A lift-off hatch in the front cover of a dicing saw gives access to two flow meters, and needs a seat behind the cover that holds it flush by magnets. From the centre of the cover's 404 × 180 mm opening, seen from the front: cover and hatch are both 1.2 mm steel, the hatch measures 401 × 177 mm, and a 3 mm thick pane on its back reaches from 184 to 95 mm right and from 78 mm below to 55 mm above. Two magnets, 15 mm across and 3 mm thick, sit 75 mm right and 79 mm down, and 75 mm left and 79 mm up; a finger guard of 412 × 188 mm is welded on behind, and a latch begins 14 mm right of the opening. The hatch weighs about 0.6 kg, and 60 machines a year need one seat each.

The hatch must lie flush in a 1.2 mm cover, so its seat is a flat ring directly behind the sheet. It is laser cut from 1.2 mm DC01, the same kind of steel as the cover, welded to it and powder coated with it.

Outside, the ring measures 420 × 196 mm. It laps the cover by 8 mm all round, leaves 4 mm beyond the guard for that weld, and stays 6 mm clear of the latch. Inside, it is open 372 × 160 mm, which lets the pane on the hatch's back pass with 2 mm to spare at the right and below. That leaves a ledge 16 mm wide at the ends and 10 mm along the top and bottom, of which the hatch, 1.5 mm smaller all round than the opening, covers 14.5 and 8.5 mm.

That ledge is too narrow for a 15 mm magnet, whose hole would break out through the inner edge. Two round lobes of 23 mm therefore keep about 4 mm of steel round each 15.1 mm hole. The holes are plugged for the powder coating, as 0.06 to 0.1 mm of powder on their walls would narrow them to less than 15 mm. The magnets are then glued in level with the front face, so they touch the steel hatch.

The model, in CadQuery:

```python
"""Hatch ring, about the centre of the opening and drawn as seen from behind.

Seen from the front, x points left and y up; z runs from the ring's front face into the machine.
"""

import cadquery as cq

SKIN = 1.2
MAGNET_D = 15
HATCH = (726, 1130, 625, 805)
HATCH_MAGNETS = [(-150 / 2, -158 / 2), (150 / 2, 158 / 2)]

hatch_ring = (
    cq.Workplane("XY")
    .rect(HATCH[1] - HATCH[0] + 2 * 8, HATCH[3] - HATCH[2] + 2 * 8)
    .rect(2 * 186, 2 * 80)
    .extrude(SKIN)
)

# Round bosses and holes for the magnets
bosses = cq.Workplane("XY").pushPoints(HATCH_MAGNETS).circle((MAGNET_D + 8) / 2).extrude(SKIN)
holes = cq.Workplane("XY").pushPoints(HATCH_MAGNETS).circle((MAGNET_D + 0.1) / 2).extrude(SKIN)

result = hatch_ring.union(bosses).cut(holes)
```
